Close the lower end of a 25 mm pneumatic cylinder against 8 bar, and carry the rubber buffer, 18 mm across and 2 mm thick, on which the piston lands. Measured up from the cylinder's base, a DIN 472 retaining ring holds the cap from below with its upper face at 2.7 mm; above it the cap's seat is 31 mm wide up to a shoulder at 6.5 mm, where the 25 mm bore begins, and the buffer's top must stand at 8.0 mm. An O-ring 28 x 1.5 mm seals the seat, the ring needs a little axial room to spring into its groove, and 2,000 caps are needed a year.

Between ring and shoulder there are 3.8 mm. The cap's rim takes 3.6 mm of that and leaves 0.2 mm for the retaining ring to snap in. The rim is 30.9 mm across, with a groove 2 mm wide on a 28.6 mm floor, so the 1.5 mm cord is squeezed into 1.2 mm, or 20 %.

The buffer has to stand higher than the rim allows, so a 21 mm boss rises 0.7 mm above it. A recess in it, 18.2 mm wide and 1 mm deep, centres the buffer for gluing and puts its top at 8.0 mm.

That leaves 3.3 mm of metal under the buffer. Treated as a plate resting on its edge, it sees about 22 MPa at 8 bar, so 6061-T6 aluminium is ample. It is turned, with groove and buffer seat in the same chucking, then anodised.

The model, in CadQuery:

```python
"""End cap, buffer side up. z = 0 is its underside, 2.7 mm above the cylinder's base."""

import cadquery as cq

EDGE = 0.3
CAP_BORE_DEPTH = 6.5
CLIP_Z = 1.5
CAP_SEAT_D = 31.0
CLIP_T = 1.2
BUFFER_D = 18.0
BUFFER_SEAT_D, BUFFER_SEAT_DEPTH = BUFFER_D + 0.2, 1.0
CAP_Z = CLIP_Z + CLIP_T
CAP_PLAY = 0.2  # room for the retaining ring to spring into its groove
CAP_D, CAP_H = CAP_SEAT_D - 0.1, CAP_BORE_DEPTH - CAP_Z - CAP_PLAY
CAP_BOSS_D, CAP_BOSS_H = 21.0, 0.7
CAP_GROOVE_D = 28.6
CAP_GROOVE_W = 2.0

groove = (
    cq.Workplane("XY")
    .workplane(offset=CAP_H / 2)
    .circle(CAP_SEAT_D / 2)
    .circle(CAP_GROOVE_D / 2)
    .extrude(CAP_GROOVE_W / 2, both=True)
)

cap = (
    cq.Workplane("XY")
    .circle(CAP_D / 2)
    .extrude(CAP_H)
    .edges("%CIRCLE")
    .chamfer(EDGE)
    .faces(">Z")
    .workplane(origin=(0, 0, CAP_H))
    .circle(CAP_BOSS_D / 2)
    .extrude(CAP_BOSS_H)
    .cut(groove)
    .faces(">Z")
    .workplane(origin=(0, 0, CAP_H + CAP_BOSS_H))
    .hole(BUFFER_SEAT_D, BUFFER_SEAT_DEPTH)
)

result = cap
```
